Two quarter-turn knobs shut the door of a wall box against its foam gasket. They are turned by hand and must stay on the door when it is open. Annual quantity: 10,000.

Depths run inward from the door face on which the knob bears; angles count from horizontal.

- Door: a boss 6.5 mm thick with an 11.9 mm bore. A keyway 15.5 × 6.4 mm crosses it at 13°.
- Turn limit: two quadrant recesses in the bearing face, 1.4 mm deep and 20.3 mm across, let a 3 mm rib turn by 90°.
- Box: a 16 mm socket with two ledges, which leave a 12.2 mm throat. They span 60 to 147° and 240 to 327°, and their undersides lie at 18.5 mm. The socket is free to 24 mm.
- Gasket: the last 1 mm of the door's travel squeezes it.
- Finger room: a recess 26 mm across, open toward the door's edge.

The knob has to pull the door in as well as hold it, because the gasket still needs 1 mm of squeeze when the door is pushed to. The two lugs therefore have ramps 1 mm high. With the gasket still free, their low edges lie at 19.5 − 1 = 18.5 mm, only level with the ledges' undersides. The hand on the knob must therefore press the door about 0.3 mm into the foam; then they slip under, and the turn draws it home.

I mould the knob in PA6, which is tough and slides well on other plastics. The lugs reach a radius of 7.6 mm, so they hook 1.5 mm behind the throat, whose radius is 6.1 mm. Above them a cone leads the 11.6 mm stem into that throat. A groove 9 mm in diameter, just behind the door's boss, takes an E-clip that keeps the knob on the door.

A rib under the head, 3 mm wide and 1.2 mm high, runs in the recesses and stops the turn. The wing is 3.6 mm thick, which leaves up to 11 mm for a finger on each side. A 6.2 mm core from the inner end keeps the stem's wall below 3 mm, so it cools evenly.

CAD program (CadQuery, mm):

```python
"""Latch knob. Z = 0 is the face that bears on the door, and Z points outward.
Values named _D count outward from the wall behind the box."""

from math import atan2, cos, radians, sin, tan
import cadquery as cq

DRAFT, FINE_DRAFT = 1, 0.5
ROOT_R = 1
LEDGE_D = (117, 121.2)
KNOB_SEAT_D = 135.5
KNOB_BOSS_D = 129
KNOB_DIA, KNOB_RIM, KNOB_DOME, KNOB_WING, KNOB_STEM = 20.6, 1.8, 4.6, (19.4, 3.6, 14.5), 11.6
KNOB_LEAD = (1, 2.6)  # the cone that finds the socket's throat, from the lugs
KNOB_CORE = (6.2, 2.8)  # diameter, and its end above the bearing face
LUG_R = 7.6
LUG_WIDTH = 6
LUG_THICK = 2.4
LUG_ANGLE = 13
KNOB_STOP = (19.6, 3, 1.2)  # the rib that ends its turn
KNOB_CLIP = (9, 18.5, 1.1)  # DIN 6799: groove, outside, thickness


def lean(depth, draft=FINE_DRAFT):
    return depth * tan(radians(draft))


lug_face = LEDGE_D[0] - KNOB_SEAT_D
end = lug_face - LUG_THICK
groove = KNOB_BOSS_D - KNOB_SEAT_D - 0.1
length, thick, height = KNOB_WING

# The wing: its outline, narrowed upwards by the draft
top = height + 1
taper = (
    cq.Workplane("XZ")
    .polyline([
        (-thick / 2, 0),
        (thick / 2, 0),
        (thick / 2 - lean(top, DRAFT), top),
        (lean(top, DRAFT) - thick / 2, top),
    ])
    .close()
    .extrude(length, both=True)
)
wing = (
    cq.Workplane("YZ")
    .polyline([(0.2 - length / 2, height - 1.8), (-length / 2, 1), (length / 2, 1), (length / 2 - 0.2, height - 1.8)])
    .threePointArc((0, height), (0.2 - length / 2, height - 1.8))
    .close()
    .extrude(thick / 2, both=True)
    .edges("|X").edges(">Z").fillet(1.3)
    .intersect(taper)
    .edges().filter(lambda edge: abs(edge.Center().x) > 1 and edge.Center().z > KNOB_RIM)
    .fillet(ROOT_R)
)

core_r = KNOB_CORE[0] / 2
core = (
    cq.Workplane("XZ")
    .polyline([(0, end), (core_r, end), (core_r - lean(KNOB_CORE[1] - end), KNOB_CORE[1]), (0, KNOB_CORE[1])])
    .close()
    .revolve(360, (0, 0), (0, 1))
    .faces(">Z").edges().fillet(ROOT_R)
)

# The lugs, with ramped upper faces
ramped = [(-LUG_WIDTH / 2, end), (LUG_WIDTH / 2, end), (LUG_WIDTH / 2, lug_face - 1), (0.8, lug_face), (-0.8, lug_face), (-LUG_WIDTH / 2, lug_face - 1)]
lugs = (
    cq.Workplane("XY", origin=(0, 0, end))
    .circle(LUG_R)
    .extrude(LUG_THICK)
    .intersect(
        cq.Workplane("YZ")
        .polyline(ramped)
        .close()
        .extrude(KNOB_DIA, both=True)
        .rotate((0, 0, 0), (0, 0, 1), LUG_ANGLE)
    )
)

# The stem with its clip groove, and the domed head
clip_r, stem_r = KNOB_CLIP[0] / 2, KNOB_STEM / 2
rim_r = KNOB_DIA / 2 - lean(KNOB_RIM, DRAFT)
half_angle = atan2(KNOB_DOME - KNOB_RIM, rim_r)
dome_r = rim_r / sin(2 * half_angle)
body = (
    cq.Workplane("XZ")
    .polyline([
        (0, end),
        (clip_r, end),
        (clip_r, lug_face + KNOB_LEAD[0]),
        (stem_r, lug_face + KNOB_LEAD[1]),
        (stem_r, groove - KNOB_CLIP[2] - 0.05),
        (clip_r, groove - KNOB_CLIP[2] - 0.05),
        (clip_r, groove),
        (stem_r, groove),
        (stem_r, 0),
        (KNOB_DIA / 2, 0),
        (rim_r, KNOB_RIM),
    ])
    .threePointArc(
        (dome_r * sin(half_angle), KNOB_DOME - dome_r * (1 - cos(half_angle))),
        (0, KNOB_DOME),
    )
    .close()
    .revolve(360, (0, 0), (0, 1))
)

stop = cq.Workplane("XY").rect(KNOB_STOP[0], KNOB_STOP[1]).extrude(-KNOB_STOP[2])

knob = body.union(lugs).union(wing).union(stop).cut(core)

result = knob
```
